This plate joins a hexacopter's arms, belly and covers. Datum: aircraft centre, plate underside, nose to −y, mm.

- Six arms, every 60° from +x; diagonal axes shifted 12 sideways, outboard. Clamp screws, M3 from above, at 70 and 92 along each arm, ±12 across, find their threads here. An M2.5 screw passes up at 70.
- Belly posts, M3: x ±11.5; y −66, −20, 30, 66.
- Power board, 6 above, M3: (±46, ±38).
- M2 screws: (±84, ±45), (±24, 87), (±82, −94.5).
- Antenna bulkheads, 6.5 holes: (±101, −12.5).
- Oval cable bush, 26 across, 12 along: (0, 50).
- Battery leads rise at y −99, within x ±19.
- The shell stands on the rim: (88, −103), (88, −30), (109, −16), (109, 16), (88, 30), (88, 78), (61, 97), (35, 97), (35, 93), mirrored.

Each motor lifts 30 N at 450. Air must enter and rain drain. 100 a year.

The plate has to hold six arm roots firmly and still be light. Thrust of 30 N acts 358 mm beyond the outer clamp screws, and the two screw rows are 22 mm apart, so each arm works on the plate with a couple of about 490 N.

I rout it from 2 mm 7075-T6 sheet. Two millimetres is too thin for a useful M3 thread, so the clamp screws end in nuts pressed into 4.2 mm holes. Holes of the same size take the board's standoffs. 7075-T6 is too hard for common clinch nuts and standoffs, so both must be of the hardened kind.

The outline follows the shell and only cuts across its two small steps at the rear. A notch 44 mm wide and 15 mm deep at the front lets the battery leads rise.

Material goes where the plate can spare it: a 24 × 10 mm slot between the two clamps of each arm, whose load passes on both sides of it, and eight windows near the sides and ends. These windows also drain the shell and let cooling air in. Their corners have a 3.5 mm radius, which a router bit cuts in one pass.

CAD program (build123d, mm):

```python
"""Lower plate. Carries the clamps, the power board and the shell; the battery leads rise through its front notch"""

from build123d import *

ARM_Z = 398  # arm plane above the floor
ARM_SHIFT = 12  # the diagonal arms lie this far outboard of the centre
ARMS = [(0, 0, True, 1, 87), (60, -ARM_SHIFT, False, -1, -33), (120, ARM_SHIFT, False, 1, 24),
        (180, 0, True, -1, 65), (240, -ARM_SHIFT, False, 1, -14), (300, ARM_SHIFT, False, -1, -9)]
CLEAR = {2: 2.4, 2.5: 2.9, 3: 3.2, 4: 4.3}
PLATE_T = 2
CLAMP_AT = (70, 92)
CLAMP_SCREW = 12
POSTS = [(x, y) for y in (-66, -20, 30, 66) for x in (11.5, -11.5)]  # they carry the belly
BOARD_HOLES = [(x, y) for x in (46, -46) for y in (38, -38)]
ROD_X = 101
ROD_Y = -12.5
SMA_HOLE = 6.5
ROD_HOLES = [(ROD_X, ROD_Y), (-ROD_X, ROD_Y)]
LOWER_WAY = (0, 50)
WAY_L = 26
WAY_W = 12
LOWER_WINDOWS = [[(s * x, t * y) for x, y in window] for s in (1, -1) for t in (1, -1)
                 for window in ([(56, 21), (79, 21), (79, 64), (56, 30)], [(3, 74), (28, 74), (28, 83), (3, 83)])]  # they drain the shell, and let in cooling air
CLAMP_WINDOW = (24, 10)  # between the two clamps of each arm
CLINCH_HOLE = 4.2
HALF_W = 88
NOSE_BACK = -103
REAR = [(HALF_W, 78), (61, 97), (35, 97), (35, 93)]
BOSS_X = 109
BOSS_ROOT = 30
BOSS_TIP = 16
SHELL_PILLARS = [(s * x, y) for x, y in ((84, 45), (84, -45), (24, 87)) for s in (1, -1)]
BLOCK_X = 82
BLOCK_HOLE = 8.5
BLOCK_SCREWS = [(s * BLOCK_X, NOSE_BACK + BLOCK_HOLE) for s in (1, -1)]
UP = (0, 0, 1)
STANDING = (Align.CENTER, Align.CENTER, Align.MIN)
CUT = Mode.SUBTRACT


def both(half):
    """A closed outline from its +x half."""
    return [*half, *[(-x, y) for x, y in reversed(half) if x]]


def outline(points, radius=0, inset=0):
    with BuildSketch(mode=Mode.PRIVATE) as s:
        area = sum(a[0] * b[1] - a[1] * b[0] for a, b in zip(points, [*points[1:], points[0]]))
        Polygon(*(points if area > 0 else points[::-1]), align=None)
        if inset:
            offset(amount=-inset, kind=Kind.INTERSECTION)
        if radius:
            fillet(s.vertices(), radius)
    return s.sketch


def slab(sketch, start, end, mode=Mode.ADD, plane=Plane.XY):
    """Extrudes a sketch or outline between two offsets of a plane (the offset of Plane.XZ is -y)."""
    sketch = outline(sketch) if isinstance(sketch, list) else sketch
    extrude(plane.offset(start) * sketch, end - start, dir=plane.z_dir, mode=mode)


def pegs(starts, way, d, length, mode=Mode.ADD):
    with Locations(*[Plane(start, z_dir=way).location for start in starts]):
        Cylinder(d / 2, length, align=STANDING, mode=mode)


def holes(starts, way, d, depth):
    pegs(starts, way, d, depth, CUT)


def level(points, z):
    return [(x, y, z) for x, y in points]


def slots(places, length, width, angle=0):
    with BuildSketch(mode=Mode.PRIVATE) as s:
        with Locations(*places):
            SlotOverall(length, width, rotation=angle)
    return s.sketch


ARM_PLACES = [Pos(0, 0, ARM_Z) * Rot(0, 0, heading) * Pos(0, shift, 0) for heading, shift, *_ in ARMS]
CLAMP_HOLES = [tuple((arm * Pos(x, s * CLAMP_SCREW, 0)).position)[:2] for arm in ARM_PLACES for x in CLAMP_AT for s in (1, -1)]
ROOT_HOLES = [tuple((arm * Pos(CLAMP_AT[0], 0, 0)).position)[:2] for arm in ARM_PLACES]
CLAMP_WINDOWS = [(tuple((arm * Pos(sum(CLAMP_AT) / 2, 0, 0)).position)[:2], heading + 90) for arm, (heading, *_) in zip(ARM_PLACES, ARMS)]
BOSS_PLAN = [(HALF_W, -BOSS_ROOT), (BOSS_X, -BOSS_TIP), (BOSS_X, BOSS_TIP), (HALF_W, BOSS_ROOT)]

with BuildPart() as p:
    slab(outline(both([(22, -88), (22, NOSE_BACK), (HALF_W, NOSE_BACK), *BOSS_PLAN, *REAR[:2], (35, 93)]), 2), 0, PLATE_T)
    holes(level(POSTS, 0), UP, CLEAR[3], PLATE_T)
    holes(level(CLAMP_HOLES + BOARD_HOLES, 0), UP, CLINCH_HOLE, PLATE_T)
    holes(level(ROOT_HOLES, 0), UP, CLEAR[2.5], PLATE_T)
    holes(level(SHELL_PILLARS + BLOCK_SCREWS, 0), UP, CLEAR[2], PLATE_T)
    holes(level(ROD_HOLES, 0), UP, SMA_HOLE, PLATE_T)
    slab(slots([LOWER_WAY], WAY_L, WAY_W), 0, PLATE_T, CUT)
    for window in LOWER_WINDOWS:
        slab(outline(window, 3.5), 0, PLATE_T, CUT)
    for place, angle in CLAMP_WINDOWS:
        slab(slots([place], *CLAMP_WINDOW, angle), 0, PLATE_T, CUT)

result = p.part
```
